In a fermenter's control tower, pumps and water joints sit under the mains terminals. This part lies between them and stops a leaking joint from spraying upwards.

- It rests on two level ledges, each 34 mm wide, on side walls whose inner faces are 212 mm apart.
- Each ledge has an M4 thread 27 mm from its wall and 147.5 mm behind the tower's front.
- Hoses and wires rise through grommets in the ledges. These reach 18.5 mm from the wall.
- For service it slides out through the back, with all hoses and wires in place. The opening there is 175 mm wide.
- Inside, the tower runs from 1.5 to 298.5 mm behind its front.
- It carries nothing but itself.
- 200 a year; water and ethanol may reach it.

A plain flat plate does this job: 172 × 293 mm, laser-cut from 1.5 mm 304 and brushed. It weighs 172 × 293 × 1.5 × 7.9 × 10⁻⁶ = 0.6 kg and bridges only 144 mm between the ledges, so it needs no folded edges. Without them it slides straight out.

The width comes from two limits. It passes the 175 mm opening with 1.5 mm to spare on each side, and it clears the grommets by the same amount. It still laps each ledge by 14 mm, so water can't spray straight up past its sides.

Lengthwise it begins 0.5 mm behind the front sheet and ends 3.5 mm before the rear cover. No hose or wire goes through it, so none holds it back.

Two 4.5 mm holes, 158 mm apart, take the M4 screws. The corners have a 2 mm radius.

The model, in CadQuery:

```python
"""Splash guard. x counts from the outside of the tower's left wall, 1.5 mm beyond its inner face,
y from the tower's front towards its back, and z upwards from the top of the ledges."""

import cadquery as cq

CLEAR = {3: 3.4, 4: 4.5, 5: 5.5, 6: 6.6}  # clearance holes for metric screws, by thread size
WIDTH = 215
SHEET = 1.5
GUARD_W = 172
GUARD_Y = (2, 295)
LEDGE_Y = (5, 290)
LEDGE_SCREW = 27


def pair(at, dx=0, dy=0):
    return [(at[0] - dx / 2, at[1] - dy / 2), (at[0] + dx / 2, at[1] + dy / 2)]


GUARD_FIXINGS = pair((WIDTH / 2, sum(LEDGE_Y) / 2), WIDTH - 2 * (SHEET + LEDGE_SCREW))


def plate(at, size, thickness, corner, *holes):
    """A flat piece with round corners; each of holes is (diameter, places)."""
    piece = (
        cq.Workplane("XY")
        .center(*at)
        .rect(*size)
        .extrude(thickness)
        .edges("|Z")
        .fillet(corner)
    )
    for d, places in holes:
        piece = piece.cut(cq.Workplane("XY").pushPoints(places).circle(d / 2).extrude(thickness))
    return piece


result = plate((WIDTH / 2, sum(GUARD_Y) / 2), (GUARD_W, GUARD_Y[1] - GUARD_Y[0]), SHEET, 2, (CLEAR[4], GUARD_FIXINGS))
```
